Inside the hand lever of an arm latch sits a cross pin on which the lever turns. A screw passes through it and pulls on it by a stack of disc springs. That pin is your part.

All sizes are from the pin's centre. The lever is 28 mm wide with a 12.1 mm bore, and a 13 mm slot through its middle takes the screw and springs. The M6 screw crosses the pin square to its length. The disc springs are 12.5 mm outside with a 6.2 mm bore. The stack stands on the inner edge of its end disc, and they need a flat seat 3.5 mm from the centre, on the side of the screw's head. They press with 1 kN when the latch is shut. The lever swings about 111° round the pin at each opening, by hand, in rain and spray residue. Yearly need: 80,000, four per drone.

Small diameter, 1 kN and a lever rubbing on it in the wet point to stainless steel; 303 because it turns and drills easily at 80,000 a year.

The pin is 12 mm across and 28 mm long, flush with the lever, with 0.5 mm chamfers. A flat is milled across the middle, 3.5 mm above the centre and 13 mm long, the width of the lever's slot. At that height it is 9.7 mm wide, narrower than the springs, but the end disc's inner edge rests on it round the hole. So the springs lie square on it, and full-diameter ends remain in the lever's bores. The 6.2 mm cross hole clears the M6 screw.

The weakest section is at that hole, where the flat has also been cut. If the whole load acts at the middle of the 20.5 mm between bearing centres, the moment is 5.1 N m. The section left has about 178 mm⁴, which gives about 137 MPa.

CAD program (FreeCAD, mm):

```python
"""Lever pin. The disc springs under the latch screw's head lie on its flat."""

import FreeCAD as App
import Part
from FreeCAD import Vector

LEVER_PIN_D = 12
PIN_FLAT = 3.5
LEVER_W = 28
LEVER_SLOT = 13

ALONG_X = Vector(1, 0, 0)

pin = Part.makeCylinder(LEVER_PIN_D / 2, LEVER_W, Vector(0, 0, -LEVER_W / 2))
pin = pin.makeChamfer(0.5, [e for e in pin.Edges if isinstance(e.Curve, Part.Circle)])
flat = Part.makeBox(
    LEVER_PIN_D - PIN_FLAT, 2 * LEVER_PIN_D, LEVER_SLOT,
    Vector(PIN_FLAT, -LEVER_PIN_D, -LEVER_SLOT / 2),
)
pin = pin.cut(flat)
hole = Part.makeCylinder(6.2 / 2, 2 * LEVER_PIN_D, Vector(-LEVER_PIN_D, 0, 0), ALONG_X)
pin = pin.cut(hole).removeSplitter()

result = pin
Part.show(result)
```
